At each end of a bolted busbar joint, two disc springs of 30 mm outside diameter push with 14 kN apiece, and this part spreads their force over the contacts behind it. The springs sit 46 mm apart and bear only on their outer rims. Behind lies a moulded insulator, which covers contacts 44.5 mm high and 96 mm long and has a round lip of 18 mm diameter and 2.5 mm height at each bolt. The lips stand in a shallow recess of 100.8 x 45.8 mm with corners of 4 mm radius. The part must lie in that recess, fit over those lips and stay clear of the insulating sleeves inside them. It works indoors, inside closed joint covers, near 75 °C. Quantity: 8,000 a year.

A spring rim is a narrow ring, and the moulding behind it should not take that load directly. A flat steel plate of 100 x 45 x 4 mm covers the full area of the contacts and reaches 7.5 mm past each rim toward the long edges. It lies in the insulator's recess with 0.4 mm to spare on every side.

Its two holes are 18.6 mm, far larger than a bolt needs, because the insulator's lip passes into them and keeps the steel off the sleeve. The 30 mm springs still land on solid metal, 5.3 mm outside the hole's edge. With 4 mm of thickness over a 2.5 mm lip, the springs never touch the moulding.

S355 has the strength for the bending between rim and contact at little cost. Outline and holes come from one press stroke; deburring and zinc plating finish the part. It is the same both ways up.

CAD program (build123d, mm):

```python
"""Pressure plate."""

from build123d import *

BAR_H = 45
JOINT_BOLT_PITCH = 46
LIP_D = 18
PRESSURE_L = 100
PRESSURE_H, PRESSURE_T = BAR_H, 4  # spreads a spring's force over the contacts
PLATE_R, PLATE_HOLE = 4, LIP_D + 0.6


def plate_sketch(length, height):
    with BuildSketch() as outline:
        RectangleRounded(length, height, PLATE_R)
        with GridLocations(JOINT_BOLT_PITCH, 0, 2, 1):
            Circle(PLATE_HOLE / 2, mode=Mode.SUBTRACT)
    return outline.sketch


outline = plate_sketch(PRESSURE_L, PRESSURE_H)
with BuildPart() as part:
    extrude(outline, amount=PRESSURE_T)

result = part.part
```
